A grip pad for the first link of a robot finger.

1. Datum: the link's root joint; X across the finger, Y to its back, Z to the tip.
2. It is carried on the link's front, y = -6.5, and on shallow recesses in its sides with floors at x = ±8.2. The link's sides stand at ±8.6.
3. Each recess reaches back to y = 1.8. There it runs from z = 5.9 to 15.4; toward the front it slants, to z = 21.2 at y = -4.6 and 18.4 at y = -6.5.
4. The next link bends 100° toward the palm about z = 27, which brings its own pad up against this one. At its root the link itself swings 20° to either side, over the knuckle's pad, which then comes up to z = 6.4. Neither may trap the rubber.
5. Neighbouring fingers are 19 mm apart.
6. The finger grips dry objects with 2.5 N lastingly and 5 N briefly at its tip. This pad's middle is only 28 mm from the knuckle that bends the finger, whose drive gives 0.35 N m lastingly and 0.7 N m briefly, so here it can press with 13 N and 25 N.
7. 1,200 a year.

The pad is a U-shaped band of moulded silicone that goes over the link's front and is bonded there. The two sides give it more bond area than the front alone, and keep its edges away from what the finger grips.

At the front the rubber is 2.8 mm thick. The sides are 0.8 mm, of which 0.4 lies in the recess, so the band is 18 mm wide and stays clear of the next finger, unless the two are swung toward each other. Its front corners are rounded at R3.5.

Both ends are bevelled. The full thickness runs only from about z = 10.5 to 16.2, which leaves room for the next link's pad above and the knuckle's pad below. At the full 100° bend this pad clears the next link's by only 0.04 mm as drawn, so the two may touch, rubber on rubber. The full-thickness face has five grooves across the finger, 1.2 mm apart and 0.25 deep. They open outward, and the back of the U is open, so the band comes off a plain mould core. At 25 N the lands between the grooves, 32 mm² in all, bear 0.8 MPa, a fraction of what moulded silicone stands.

CAD program (build123d, mm):

```python
"""First pad."""

import math
from functools import cache
from build123d import *

BARREL_R = 6.5
PAD_FRONT, PAD_HALF, PAD_R, PAD_SEAT, PAD_BACK = 9.3, 9, 3.5, 8.2, 1.8
RIB_PITCH, RIB_DEPTH = 1.2, 0.25
CUT, KEEP, HERE = Mode.SUBTRACT, Mode.INTERSECT, Location()
PLANES = {"X": Plane.YZ, "Y": Plane.XZ, "Z": Plane.XY}
WAYS = {"X": Vector(1, 0, 0), "Y": Vector(0, 1, 0), "Z": Vector(0, 0, 1)}


def outline(*corners):
    """A face through corners (u, v), or (u, v, radius) where the corner is rounded."""
    spots, bends = [Vector(c[0], c[1]) for c in corners], []
    for k, corner in enumerate(corners):
        at = spots[k]
        a, b = (spots[k - 1] - at).normalized(), (spots[(k + 1) % len(spots)] - at).normalized()
        half, r = math.acos(max(-1, min(1, a.dot(b)))) / 2, corner[2] if len(corner) > 2 else 0
        bends.append((at + a * r / math.tan(half), at + (a + b).normalized() * (r / math.sin(half) - r), at + b * r / math.tan(half)) if r else (at,))
    edges = []
    for bend, following in zip(bends, bends[1:] + bends[:1]):
        edges += [Edge.make_three_point_arc(*bend)] if len(bend) > 1 else []
        edges += [Edge.make_line(bend[-1], following[0])] if (bend[-1] - following[0]).length > 1e-6 else []
    face = Face(Wire(edges))
    return face if face.normal_at().Z > 0 else -face


def panel(u0, v0, u1, v1, r=0):
    return outline((u0, v0, r), (u1, v0, r), (u1, v1, r), (u0, v1, r))


def prism(sketch, axis, start, end, mode=Mode.ADD, at=HERE):
    """Extrudes a sketch along an axis. Its u, v are y, z for X; x, z for Y; x, y for Z."""
    placed = at * Pos(WAYS[axis] * start) * PLANES[axis].location
    way = (at * Pos(WAYS[axis])).position - at.position
    return extrude([placed * f for f in sketch.faces()], amount=abs(end - start), dir=way * (end - start), mode=mode)


def skirt(start, end):
    """A pad's side, which lies in a recess of the link."""
    return outline((-12, start + 1), (PAD_BACK, start - 1.2, 1.6), (PAD_BACK, end - 3, 3), (-4.6, end + 2.8, 1.6), (-BARREL_R, end), (-12, end))


FIRST_PAD = (7.1, 18.4)


def ribs(front, start, count, pitch=RIB_PITCH):
    """Grooves across a face that lies at y = -front."""
    for k in range(count):
        z = start + k * pitch
        prism(outline((-front - 0.5, z - 0.9 * pitch / 2), (-front + RIB_DEPTH, z - pitch / 8), (-front + RIB_DEPTH, z + pitch / 8), (-front - 0.5, z + 0.9 * pitch / 2)), "X", -12, 12, CUT)


@cache
def band_form(start, end):
    low, high = start + 3.4, end - 2.3
    with BuildPart() as form:
        prism(panel(-PAD_HALF, -PAD_FRONT, PAD_HALF, 9, PAD_R), "Z", 0, 30)
        prism(skirt(start, end) & outline((-BARREL_R + 2.8, start - 3.2), (-PAD_FRONT - 0.7, low + 0.8), (-PAD_FRONT - 0.7, high - 0.5), (-BARREL_R, end), (-BARREL_R, 30), (5, 30), (5, 0)), "X", -10, 10, KEEP)
        count = round((high - low) / RIB_PITCH)
        ribs(PAD_FRONT, (low + high - (count - 1) * RIB_PITCH) / 2, count)
    return form.part


@cache
def band_core():
    with BuildPart() as core:
        prism(panel(-PAD_SEAT, -BARREL_R, PAD_SEAT, 12), "Z", -2, 32)
    return core.part


span = FIRST_PAD

with BuildPart() as pad:
    add(band_form(*span))
    add(band_core(), mode=CUT)

result = pad.part
```
